- Closes the top of a polishing head, carries the spindle's upper bearing and joins the head to a tool coupling.
- z = 0 is the coupling's face, with z up into it.
- Coupling: recess 50 mm across and 8 deep. Three M4 screws come in radially at z 4, at 50°, 180° and 310°.
- Head body: top at z −3, 70 mm outside, bore 50.05, four M3 threads on a 60 mm circle at 45°.
- Bearing: 12 × 24 × 6, lower face at z −7. It takes the pad's upward thrust and up to 83 N sideways, which turns with the shaft at 10,000 rpm.
- A spinning weight comes up to z −7.96.
- The head runs 30 K over room temperature.
- 1,000 needed a year.

The side load circles with the shaft, so it would make a loose outer ring creep. The bearing's seat is therefore 23.984 mm, a press of 0.016. Aluminium grows more than steel: 24 × 0.000011 × 30 = 0.008 mm, so half the press remains when warm, if the ring is full size. But a 24 mm ring may be 0.009 smaller: its press is then only 0.007, and it is 0.001 loose when warm. The outer ring must therefore also be bonded in with retaining compound. A ledge with a 20 mm bore above the seat takes the thrust through the outer ring and clears the inner one.

Seat, plug and spigot must share an axis, so the lid is turned from 6061 tube. The 50 mm plug enters the body's bore by 4 mm and lines the bearing up with the spindle. It ends level with the bearing at z −7, 0.96 mm above the spinning weight.

The spigot is 49.96 mm across and 7.7 high, so it never bottoms in the recess. Three blind M4 threads take the coupling's screws; their uneven spacing allows one position only. The 3 mm rim has four countersunk holes, so the heads lie below the coupling's face. Evenly spaced, these four would let the lid fit the body in four positions, and the head could end up 90° or 180° out on the coupling. One hole therefore stands at 50° instead of 45°: if the lid is put on 90° or 180° out, two of its screws miss their threads by 2 × 30 × sin 2.5° = 2.6 mm. The body's designer is asked to move the thread under this hole from 45° to 50° too. This must be done before the lid is made: at 45° the thread misses the hole by the same 2.6 mm.

The model, in build123d:

```python
"""Head lid. The coupling's face is at z = -50 here: add 50 to get the heights in the brief."""

from collections import namedtuple
from build123d import *

PITCH = {2: 0.4, 3: 0.5, 4: 0.7, 6: 1, 8: 1, 10: 1.5, 12: 1, 16: 1.5}  # M8, M12 and M16 are the fine threads of sockets and glands
CLEAR = {2: 2.4, 3: 3.4, 4: 4.5, 6: 6.6, 10: 11}
LEAD = 0.4  # lead-in chamfer
PLAY = 0.02  # off the radius of a spigot
SENSOR_Z = (-20, -29, -50)
COUPLING_R, COUPLING_H, COUPLING_SCREWS = 25, 8, (50, 180, 310)  # unevenly spaced, so that the lid fits the coupling one way round
HEAD_R = 35
HEAD_TOP = -53
LID_SCREW_R = 30
LID_SCREWS = (50, 135, 225, 315)  # unevenly spaced, so that the lid fits the body one way round
SPINDLE_MOTOR = dict(stator=25, stack=14, coil=4, air_gap=17.5, rotor_bore=13)
TOP_BEARING_Z = -57
SEAT_PRESS = (0.016, 0.02)  # off the diameters of the upper and the lower seat, within N7; 0.008 and 0.01 are left in the warm head if the rings are full size
CUT = Mode.SUBTRACT
Holes = namedtuple("Holes", "label kind d depth places blind pointed", defaults=[False, True])  # kind: drill, flat, tap, ream or sink; z of a place points out of the work; pointed: ends in the drill's cone


def axial(r, z, angles, way=1):
    """Places on a circle that look up or down."""
    return [Rot(0, 0, a) * Pos(r, 0, z) * Rot(90 - 90 * way, 0, 0) for a in angles]


def radial(r, z, angles):
    """Places on a circle that look outward."""
    return [Rot(0, 0, a) * Pos(r, 0, z) * Rot(0, 90, 0) for a in angles]


def turned(points, mode=Mode.ADD, at=Location(), rounds=()):
    """Revolves an outline of (radius, z) about the z of a place; rounds: (corner's number, radius)."""
    with BuildSketch(Plane(at * Plane.XZ.location)) as outline:
        with BuildLine():
            Polyline(*points, close=True)
        make_face()
        for corner, radius in rounds:
            fillet(outline.vertices().sort_by_distance((*points[corner], 0))[0], radius)
    return revolve(outline.sketch, at.z_axis, mode=mode)


def pilot(h):
    """Diameter and full depth of the drill that goes first."""
    if h.kind == "tap":
        return round(h.d - PITCH[h.d], 1), h.depth + (3 if h.pointed else 1.5) * PITCH[h.d]
    if h.kind == "ream":
        return round(h.d - (0.2 if h.d < 13 else 0.5), 1), h.depth + 1
    return h.d, h.depth


def drilled(patterns):
    for h in patterns:
        first, deep = pilot(h)
        outline = [(0, 0), (h.d / 2, 0), (h.d / 2, -h.depth), (0, -h.depth)]
        if h.blind:
            outline[3:] = [(first / 2, -h.depth), (first / 2, -deep)] * (deep > h.depth) + [(0, -deep - 0.3 * first * h.pointed)]
        if h.kind == "sink":
            outline[:2] = [(0, 0.1), (h.d + 0.2, 0.1), (h.d / 2, -h.d / 2 - 0.1)]
        tool = turned(outline, Mode.PRIVATE)
        with Locations(*h.places):
            add(tool, mode=CUT)


def head_lid_outline():
    face, plug, spigot, floor = SENSOR_Z[2], SPINDLE_MOTOR["stator"], COUPLING_R - PLAY, TOP_BEARING_Z + 6
    top, seat = face + COUPLING_H - 0.3, 12 - SEAT_PRESS[0] / 2
    return [(12 + LEAD, TOP_BEARING_Z), (plug - LEAD, TOP_BEARING_Z), (plug, TOP_BEARING_Z + LEAD), (plug, HEAD_TOP), (HEAD_R, HEAD_TOP), (HEAD_R, face), (spigot, face),
            (spigot, top - LEAD), (spigot - LEAD, top), (10, top), (10, floor), (seat, floor), (seat, TOP_BEARING_Z + LEAD)]


def head_lid_holes():
    return [Holes("lid screws", "sink", CLEAR[3], SENSOR_Z[2] - HEAD_TOP, axial(LID_SCREW_R, SENSOR_Z[2], LID_SCREWS)),
            Holes("coupling screws", "tap", 4, 7, radial(COUPLING_R, SENSOR_Z[2] + COUPLING_H / 2, COUPLING_SCREWS), True)]


with BuildPart() as part:
    turned(head_lid_outline())
    drilled(head_lid_holes())

result = part.part
```
